In our floor robot the brush housing floats up and down with the floor, while the suction duct above it is fixed. We need an airtight link between the two, 300,000 a year.

Both ports are 15 mm fore and aft by 56 mm across, with 2 mm corner radii. The duct's rim faces down and is at least 1.8 mm wide. The housing's rim faces up, is 1.5 mm wide, and normally lies 12.3 mm below. The housing tilts about an axis across the robot, 54 mm ahead of the ports' front edge and 4.7 mm below the lower rim: 6.5 degrees up and 1.5 degrees down.

Nothing may stand more than 8 mm outside the ports' edges. The housing settles by its own weight, so the link may push or pull with 2.5 N at most. It carries dusty, sometimes damp air, with up to 20 kPa of suction if the inlet is blocked.

The rear edge moves most. It is 69 mm from the tilt axis, so the 12.3 mm gap there opens to 14.1 mm and closes to about 4.5 mm. A straight sleeve would buckle into the air path; one outward fold closes in a known way.

The fold is 4.5 mm deep. Each slanted flank is about 7.2 mm long, so the two can span 14.1 mm without stretching. With the wall, 0.8 mm measured level, it stands 5.3 mm out as moulded, but closing pushes the crest further out. With the rear gap at 4.5 mm each flank rises only 1.75 mm and reaches 7.0 mm out, 7.8 mm with the wall. At the front the tilt carries the lower rim 0.9 mm forward, and the crest reaches 7.9 mm. A 6 mm fold with a wall of 1.2 mm measured level would reach 9.2 mm and miss the 8 mm limit by 1.2 mm. The clearance left is only 0.1 mm, so it must be tested.

To stay soft, the flanks are only 0.6 mm thick, in EPDM of 40 Shore A, which also stands damp. I expect about 2 N with the housing fully up and 0.5 N fully down, where the gap changes far less, still to be tested. Each end has a straight cuff, 1.2 mm wide, 0.5 mm high inside and 1 mm outside, that is glued flat to its rim.

The mould parts on the crest of the fold, and the piece is blown off a one-piece core. The rubber alone can't keep the long sides out under 20 kPa: the suction presses each flank endwise with about 0.09 N per mm of its side, and it buckles at about 0.03. So a loose ring of 1.5 mm stainless spring wire, 21 x 62 mm outside with 5 mm corners and welded shut, is slipped into the fold before the cuffs are glued. It stops the crest 3 mm outside the ports' edges, where the rear crest stands anyway with the housing fully down, and leaves it free to move out.

Each long side loads the ring with about 0.2 N per mm: 0.11 from 20 kPa on half the fold's height, and some 0.07 from the pull of the flanks. That bends the ring in by 0.3 mm; 1 mm wire would give 1.4 mm. Between ring and cuffs the flanks then sag to about the ports' edges, and with the housing up, where they are slack, they may sag further. Whether the long sides stay out under 20 kPa must also be tested, and whether the ring stays in the fold as the housing floats.

CAD program (CadQuery, mm):

```python
"""Bellows. x forward, y left, z up; the origin is on the floor under the robot's middle, so the lower rim is at z = 41.7 and the ports' front edge at x = 12. The wire ring that lies loose in the fold is a piece of its own."""

import cadquery as cq

MOUTH = (-3, 12, -28, 28)
MOUTH_Z = 41.7
BELLOWS_T, BELLOWS_FOLD, BELLOWS_CUFF = 0.8, 4.5, 0.5  # level thickness of its slanted wall; depth of its fold; straight ends. Thin, and 40 Shore A, so that the housing floats by its own weight
CUFF_T = 1.2  # width of the straight ends, which are glued to the rims
INLET_Z = 54


def rect(x0, x1, y0, y1, z, r, grow=0):
    return (
        cq.Sketch()
        .rect(x1 - x0 + 2 * grow, y1 - y0 + 2 * grow)
        .vertices()
        .fillet(r)
        .reset()
        .moved(cq.Location(cq.Vector((x0 + x1) / 2, (y0 + y1) / 2, z)))
    )


FOLD_Z = (MOUTH_Z + INLET_Z) / 2


def bellows_skin(grow, cuff):
    """How far the skin lies outside the ports' edges: grow on the flanks, besides the fold, and cuff on the straight ends."""
    high = BELLOWS_CUFF + (cuff - grow) * (FOLD_Z - MOUTH_Z - BELLOWS_CUFF) / BELLOWS_FOLD  # the end runs on to meet the flank, so that no undercut holds the mould
    rings = (MOUTH_Z, cuff), (MOUTH_Z + high, cuff), (FOLD_Z, BELLOWS_FOLD + grow), (INLET_Z - high, cuff), (INLET_Z, cuff)
    return [rect(*MOUTH, z, 2 + out, grow=out) for z, out in rings]


def make_bellows():
    # 12.3 high as drawn; over the float its rear side opens to 14.1 and folds to 4.4
    outside = cq.Workplane("XY").placeSketch(*bellows_skin(BELLOWS_T, CUFF_T)).loft(ruled=True)
    inside = cq.Workplane("XY").placeSketch(*bellows_skin(0, 0)).loft(ruled=True)
    return outside.cut(inside)


result = make_bellows()
```
